In the cover of an air cylinder, a small screwed needle throttles the air at the end of the stroke. We need the stop that keeps a fitter from unscrewing it under pressure.

Depths count from the cover's flat outer face. The stop goes into an 11 mm hole, 4 mm deep, in die-cast aluminium. Its floor is open to 9.2 mm. Nothing may stand proud of the face.

The needle has a 7.9 mm collar, which must stop at 4 mm depth. Its 5.6 mm head, 2 mm high, takes a 3 mm hexagon key, which must reach it over 2 mm of travel from the stop.

About 22 bar on the needle's 8 mm bore pushes it out with 2.2 x 50.3 = 111 N. A key turned with 0.5 N·m adds 0.5 / (0.2 x 0.005) = 500 N through its M5 thread.

Dusty indoor plant, -10 to 60 °C. 12,000 a year.

The stop must catch a 7.9 mm collar and leave the 5.6 mm head open to the key. A ring with a 6 mm bore does both: it clears the head by 0.2 mm a side and overlaps the collar by 0.95 mm.

I turn it from 11SMnPb30 bar. This steel is harder than the cast aluminium, so a knurled rim bites into the hole. The rim is 11.06 mm, 0.06 mm over the hole, and grips along 3.5 mm. At 611 N the shear there is 611 / (π x 11 x 3.5) = 5 MPa; a push-out test must confirm the grip. A 0.3 mm chamfer starts it in the hole.

The ring is 3.8 mm thick, so on the hole's floor it ends 0.2 mm below the face. A 90° funnel, 9.4 mm wide, guides the key. Below it, 2.1 mm of straight bore still surrounds the head when the needle is fully out.

The ring is tumbled to remove burrs, then blackened, which is enough against rust indoors.

The model, in OpenSCAD:

```openscad
// Needle retainer. z = 0 is its chamfered inner end, on the hole's floor 4 mm below the cover's face;
// z runs outward, so the face lies at z = 4.

$fn = 96;

EDGE = 0.3;
RETAINER_D = 11;
RETAINER_BORE = 6;
RETAINER_FUNNEL = 9.4;
RETAINER_T = 3.8;
PRESS = 0.06;  // interference of the knurled retainer

eps = 0.01;

// The ring's solid blank, standing on its chamfered end.
module stub(d, h, bevel = 0.5) {
    rotate_extrude()
        polygon([
            [0, 0],
            [d / 2 - bevel, 0],
            [d / 2, bevel],
            [d / 2, h],
            [0, h]
        ]);
}

// Through bore with a 90 degree funnel at the top.
module funnel_bore(d, funnel_d, h) {
    depth = (funnel_d - d) / 2;

    translate([0, 0, -eps])
        cylinder(d = d, h = h + 2 * eps);
    translate([0, 0, h - depth])
        cylinder(r1 = d / 2, r2 = funnel_d / 2 + eps, h = depth + eps);
}

module retainer() {
    difference() {
        stub(RETAINER_D + PRESS, RETAINER_T, EDGE);
        funnel_bore(RETAINER_BORE, RETAINER_FUNNEL, RETAINER_T);
    }
}

retainer();
```
